- Upper hand of a wafer robot: carries a suction blade from a post that stands beside the wafers.
- Datum: blade's centre line (y 0), front edge of its clamped root (x 0, x pointing back), post's top face (z 0).
- Blade: ceramic, root 50 x 40 x 2.5 mm, four M2.5 screws on 40 x 30, suction port underneath at x 25. The wafer's centre is at x -172. A 2 mm clamp plate lies on the root.
- Post: x 70 to 119, y 162 to 183. M3 screws at (74.5, 178.5), (74.5, 166.5), (104, 178.5), (114, 166.5); 4 mm dowels at (74.5, 172.5), (113, 173.5). A 3 mm suction tube comes up at (90, 172.5).
- Another hand passes 2 mm below z 0: nothing may hang down.
- The wafer, 0.13 kg, must be drained to earth through the blade.
- Prepare for a slot sensor behind the blade.
- 200 yearly.

The post stands 172 mm to the side of the blade, so the hand is an L: a 46 mm wide tongue for the blade and a 49 mm wide arm to the post. A wafer twists that arm by 0.13 x 9.81 x 266 mm = 340 N mm. In 6061, 12 mm thick, that twist lowers the pad by only about 0.02 mm.

It is milled from plate on both sides. On top a recess 4.5 mm deep takes blade and clamp flush. It is masked from the anodising, so the blade rests on bare metal and drains the wafer into the hand. An O-ring groove surrounds the port.

With only the recess bare, the charge would get no further than the hand, because anodising insulates. So the underside is masked too where it lies on the post, 49 x 21 mm, and 1 mm beyond the post's inner edge, so that the layer can't hold the two apart. The post's designer is asked to leave both ends of the post bare, and the face it stands on.

Underneath, a groove 3.3 mm wide and 4.6 deep leads the tube from the post to the port. A shallow step along it takes a bonded cover strip, so the tube can't hang down towards the other hand. The post's screws sink into counterbores from above.

At the rear, a pocket from below leaves 3 mm of metal with two M2.5 threads, ready for a sensor and its cable.

CAD program (build123d, mm):

```python
"""High hand. Here the blade's centre line is at y -64 and the front edge of its root at x -152; z 0 is the top face of the post, which is called riser."""

from functools import cache
from math import radians, tan
from build123d import *

def both_y(*points):
    return [(x, side * y) for x, y in points for side in (1, -1)]


def corners(dx, dy, centre=(0, 0)):
    return [(centre[0] + a * dx / 2, centre[1] + b * dy / 2) for a in (1, -1) for b in (1, -1)]


CLEARANCE = {2: 2.4, 2.5: 2.9, 3: 3.4, 4: 4.5, 5: 5.5, 6: 6.6, 8: 9}
COUNTERBORE = {3: 6.5, 4: 8, 5: 9.5, 6: 11, 8: 14}
DRILL_POINT = 140
SHEET_PLAY, GLUE_LINE = 0.35, 0.05  # round a laser-cut edge; under a bonded strip
SHOULDER_Y = 64
HAND_T = 12
HAND_W = 46
HAND_FRONT = -152
RISER_X0 = -82
RISER_X1 = -33
RISER_Y0 = 98
RISER_Y1 = 119
RISER_CORNER = 8
RISER_SCREWS, RISER_HOLE = [(-77.5, 114.5), (-77.5, 102.5), (-48, 114.5), (-38, 102.5)], (-62, 108.5)
RISER_DOWELS = [(-77.5, 108.5), (-39, 109.5)]
SPARE_THREADS = [(-39, side * 4.5 - SHOULDER_Y) for side in (1, -1)]  # for the slot sensor
TUBE_GROOVE_W, TUBE_GROOVE_DEPTH, TUBE_COVER_W = 3.3, 4.6, 9  # for a 3 mm tube
ROOT_L, ROOT_W, ROOT_SCREWS, CLAMP_T = 50, 40, corners(40, 30, (25, 0)), 2
BLADE_T = 2.5
PORT_X = 25
STRIP_T = 0.5
ADD, CUT = Mode.ADD, Mode.SUBTRACT
FLIP = Rot(180, 0, 0)


def outline(*points):
    """A polygon; a third number rounds that corner."""
    area = sum(a[0] * b[1] - b[0] * a[1] for a, b in zip(points, points[1:] + points[:1]))
    with BuildSketch() as sketch:
        Polygon(*[p[:2] for p in (points if area > 0 else points[::-1])], align=None)
        for x, y, radius in (p for p in points if len(p) == 3):
            fillet(sketch.vertices().sort_by_distance((x, y, 0))[0], radius)
    return sketch.sketch


def groove(points, width, bend=12):
    """A round-ended groove along a line with rounded turns."""
    with BuildSketch() as sketch:
        if len(points) == 2:
            (x0, y0), (x1, y1) = points
            SlotCenterPoint(((x0 + x1) / 2, (y0 + y1) / 2), (x1, y1), width)
        else:
            with BuildLine() as line:
                FilletPolyline(*points, radius=bend)
            SlotArc(line.wire(), width)
    return sketch.sketch


def prism(sketch, z0, z1, mode=ADD):
    extrude(Pos(0, 0, z0) * sketch, amount=z1 - z0, dir=(0, 0, 1), mode=mode)


@cache
def drill_body(steps):
    return Solid.revolve(Face(Wire.make_polygon([(r, 0, -depth) for r, depth in ((0, 0), *steps)])), 360, Axis.Z)


class Bore(BasePartObject):
    """A hole down from each location, by its (radius, depth) steps."""

    def __init__(self, *steps):
        super().__init__(drill_body(steps), mode=CUT)


def drill_end(d, depth):
    return (d / 2, depth), (0, depth + d / 2 / tan(radians(DRILL_POINT / 2)))


def plain_hole(d, depth):
    Bore((d / 2, 0), (d / 2, depth), (0, depth))


def counterbored_hole(size, depth, sunk):
    Bore((COUNTERBORE[size] / 2, 0), (COUNTERBORE[size] / 2, sunk), (CLEARANCE[size] / 2, sunk), (CLEARANCE[size] / 2, depth), (0, depth))


def through_thread(size, depth):
    plain_hole(size, depth)


def dowel_hole(size, depth, press=False, through=False):
    d = size - 0.02 if press else size + 0.02
    if through:
        plain_hole(d, depth)
    else:
        Bore((d / 2, 0), (d / 2, depth), (size / 2 - 0.05, depth), *drill_end(size - 0.1, depth + 0.6))


def down(points, z):
    """Places on a face that looks up."""
    return [Pos(x, y, z) for x, y in points]


def up(points, z):
    """Places on a face that looks down."""
    return [Pos(x, y, z) * FLIP for x, y in points]


def moved(points, by):
    return [(x + by[0], y + by[1]) for x, y in points]


SEAT_DEPTH, RING_GROOVE = BLADE_T + CLAMP_T, 0.75
RISER = [(RISER_X1, RISER_Y0), (RISER_X1, RISER_Y1 - RISER_CORNER), (RISER_X1 - RISER_CORNER, RISER_Y1), (RISER_X0, RISER_Y1), (RISER_X0, RISER_Y0)]
RISER_HOLE_D = 12
HIGH_TUBE_WAY = [RISER_HOLE, (RISER_HOLE[0], -SHOULDER_Y), (HAND_FRONT + PORT_X, -SHOULDER_Y)]
COVER_END = HAND_FRONT + PORT_X + 21
HIGH_COVER_WAY = [(RISER_HOLE[0], RISER_Y0 - 6), HIGH_TUBE_WAY[1], (COVER_END, -SHOULDER_Y)]


def strip_recess(way, width):
    prism(groove(way, width + 2 * SHEET_PLAY), 0, STRIP_T + GLUE_LINE, CUT)


def blade_seat(y, way):
    """The blade's recess with its O-ring groove and port, and the suction tube's groove beneath. The recess is masked from the anodising, so that the blade drains into the hand."""
    seat, root = HAND_T - SEAT_DEPTH, (HAND_FRONT, y)
    with BuildSketch() as recess:
        with Locations((HAND_FRONT + ROOT_L / 2, y)):
            Rectangle(ROOT_L + 0.2, ROOT_W + 0.2)
        with Locations(*moved(both_y((ROOT_L - 1, ROOT_W / 2 - 1)), root)):
            Circle(2.2)
    prism(recess.sketch, seat, HAND_T, CUT)
    with BuildSketch() as gland:  # for a 6 x 1 O-ring
        with Locations(way[-1]):
            Circle(4.7)
            Circle(3, mode=CUT)
    prism(gland.sketch, seat - RING_GROOVE, seat, CUT)
    prism(groove(way, TUBE_GROOVE_W), 0, TUBE_GROOVE_DEPTH, CUT)
    prism(groove([way[-1], (way[-1][0] + 6, y)], 17), 0, TUBE_GROOVE_DEPTH, CUT)
    with Locations((*way[-1], seat)):
        through_thread(3, seat)
    with Locations(*down(moved(ROOT_SCREWS, root), seat)):
        through_thread(2.5, seat)


@cache
def make_high_hand():
    """Its underside is masked from the anodising where it lies on the riser, and 1 mm beyond, so that the charge can leave the hand."""
    near, far = -SHOULDER_Y - HAND_W / 2, -SHOULDER_Y + HAND_W / 2
    with BuildPart() as part:
        prism(outline((HAND_FRONT, near), (RISER_X1, near, 4), *RISER[1:4], (RISER_X0, far, 9), (HAND_FRONT, far)), 0, HAND_T)
        blade_seat(-SHOULDER_Y, HIGH_TUBE_WAY)
        strip_recess(HIGH_COVER_WAY, TUBE_COVER_W)
        with Locations(*up([RISER_HOLE], 0)):
            plain_hole(RISER_HOLE_D, TUBE_GROOVE_DEPTH)
        with BuildSketch():  # opening for the slot sensor's cable
            with Locations((RISER_X1, -SHOULDER_Y - 3)):
                RectangleRounded(36, 22, 4)
        extrude(amount=HAND_T - 3, mode=CUT)
        with Locations(*down(RISER_SCREWS, HAND_T)):
            counterbored_hole(3, HAND_T, 3.3)
        with Locations(*up(RISER_DOWELS, 0)):
            dowel_hole(4, 5.5)
        with Locations(*down(SPARE_THREADS, HAND_T)):
            through_thread(2.5, 3)
    return part.part


result = make_high_hand()
```
